Each finger of a robot's gripper moves on two parallel links, so that it stays square to the work. One link drives the finger; design the other, which only keeps it from tilting.

Its pivots are 95 mm apart. Take the root pivot as zero. There a fixed 6 mm pin passes between two side plates 22.4 mm apart. At 95 mm it meets the finger's lug, 10 mm thick, which needs 6 mm round its pivot, and up to 10.5 mm towards the root when the finger is wide open. The lug turns on a 6 mm pin held by this link.

The link swings from -12 to +58 degrees. The driving link lies parallel to it, and its edge comes as near as 7.6 mm to the line through these pivots. Gripping hard with the finger wide open pushes the link endwise with about 2 kN.

The gripper works in rain and mud. We use 120 a year.

The load is pure compression, so a straight bar will do. The driving link leaves 7.6 mm beside the pivot line. I make the bar 12 mm wide with round ends, which keeps a gap of about 1.6 mm when the gripper is shut. Across the gripper it is 22 mm, with 0.2 mm to each side plate, so long pivots keep the finger from twisting.

The far end is a fork with a 10.2 mm slot for the finger's lug. The slot's floor lies 16 mm from the pivot, so the lug clears it by about 5.5 mm with the finger wide open. Its two tines are 5.9 mm thick. The pin bears on 2 x 5.9 x 6 = 71 mm² of them, so 2 kN makes 28 MPa. The pin is pressed into the tines and turns in the finger. At the root the 6.05 mm hole runs on the fixed pin. That hole wears, so I choose 7075 over a softer alloy.

A window 7 mm high and 48 mm long lightens the middle. The link is milled from a block in three set-ups and tumbled. Bare 7075 pits in rain and mud, so it is then anodised all over, 10 µm thick, and painted, with the holes, the slot and the faces beside the side plates masked. Those have the anodising alone, and the drawn sizes hold after it.

CAD program (FreeCAD, mm):

```python
"""Guide link."""

import FreeCAD as App
import Part
from FreeCAD import Vector

LINK = 95
LINK_H = 22
PIN_FIT = 0.03


def wrap(x0, x1, r):
    """The face inside a band laid anticlockwise round two circles of radius r on the x axis."""
    edges = [
        Part.LineSegment(Vector(x0, -r, 0), Vector(x1, -r, 0)).toShape(),
        Part.Arc(Vector(x1, -r, 0), Vector(x1 + r, 0, 0), Vector(x1, r, 0)).toShape(),
        Part.LineSegment(Vector(x1, r, 0), Vector(x0, r, 0)).toShape(),
        Part.Arc(Vector(x0, r, 0), Vector(x0 - r, 0, 0), Vector(x0, -r, 0)).toShape(),
    ]
    return Part.Face(Part.Wire(edges))


def pad(face, z0, z1):
    """Extrudes a sketch from z0 to z1."""
    return face.translated(Vector(0, 0, z0)).extrude(Vector(0, 0, z1 - z0))


def hole(d, x):
    return Part.makeCylinder(d / 2, LINK_H + 2, Vector(x, 0, -LINK_H / 2 - 1))


link = pad(wrap(0, LINK, 6), -LINK_H / 2, LINK_H / 2)

fork = Part.makeBox(36, 14, 10.2, Vector(LINK - 16, -7, -5.1))
link = link.cut(fork)
link = link.cut(hole(6 - PIN_FIT, LINK))
link = link.cut(hole(6.05, 0))

slot = pad(wrap(22, LINK - 32, 3.5), -7, 7)
slot.rotate(Vector(0, 0, 0), Vector(1, 0, 0), 90)

result = link.cut(slot)
Part.show(result)
```
